Ten of these seals a section, 12,000 a year, keep dust and splashes out where film-wrapped bars pass through a moulded plate. Each bar measures 96 x 5.76 mm with 1 mm corner radii, runs at up to about 103 °C in a 50 °C room, and slides up to 1 mm lengthwise as it heats. The plate has a pocket round it with 2 mm of room on all sides, 6.5 deep, whose floor leaves 0.8 of play to the bar; the seal must let the bar slide without passing a large force to the plate. Rubber adhesive holds the seal in the pocket, and the film gets a wipe of silicone grease where the seal touches it.

A flat gasket can't follow a sliding bar, so this is a moulded ring that fills the pocket and grips the bar with a narrow bead. Peroxide-cured EPDM of 50 Shore A stands the temperature.

The bead is 1 mm wide and 0.5 mm undersize all round. The wall there is 2.5 mm thick and is squeezed by a fifth, enough to seal without a hard grip. From the bead the bore flares both ways to 0.8 mm of clearance, in line with the floor's play, so the bead can lean with the bar over small movements before it slips.

At 5.5 mm long the ring sits 1 mm below the pocket's rim. It is alike both ways, so it can't be fitted the wrong way round.

CAD program (CadQuery, mm):

```python
"""Slot seal. z = 0 is its middle; it is alike both ways."""

import cadquery as cq

BAR_H = 95
BAR_T = 4.76  # half-hard stock strip, 3/16 inch
BAR_R = 0.5  # the strip's eased edges spare the film
WRAP_T = 0.5  # two layers of polyester film with their adhesive
WRAP_H = BAR_H + 2 * WRAP_T
WRAP_W = BAR_T + 2 * WRAP_T
SLOT_PLAY = 0.8  # all round each wrapped bar
GLAND = 2
RING_L = 5.5
RING_LAND = 1
RING_SQUEEZE = 0.5  # a fifth of the wall


def round_wrap(room):
    """A wrapped bar's section with so much room all round."""
    return (
        cq.Sketch()
        .rect(WRAP_W + 2 * room, WRAP_H + 2 * room)
        .vertices()
        .fillet(BAR_R + WRAP_T + room)
    )


# A rubber ring whose bead grips the wrap, and flexes with it as the bar grows
bore = (
    cq.Workplane("XY")
    .placeSketch(
        *[
            round_wrap(room).moved(cq.Location((0, 0, z / 2)))
            for z, room in (
                (-RING_L, SLOT_PLAY),
                (-RING_LAND, -RING_SQUEEZE),
                (RING_LAND, -RING_SQUEEZE),
                (RING_L, SLOT_PLAY),
            )
        ]
    )
    .loft(ruled=True)
)
seal = (
    cq.Workplane("XY")
    .placeSketch(round_wrap(GLAND))
    .extrude(RING_L / 2, both=True)
    .cut(bore)
)

result = seal
```
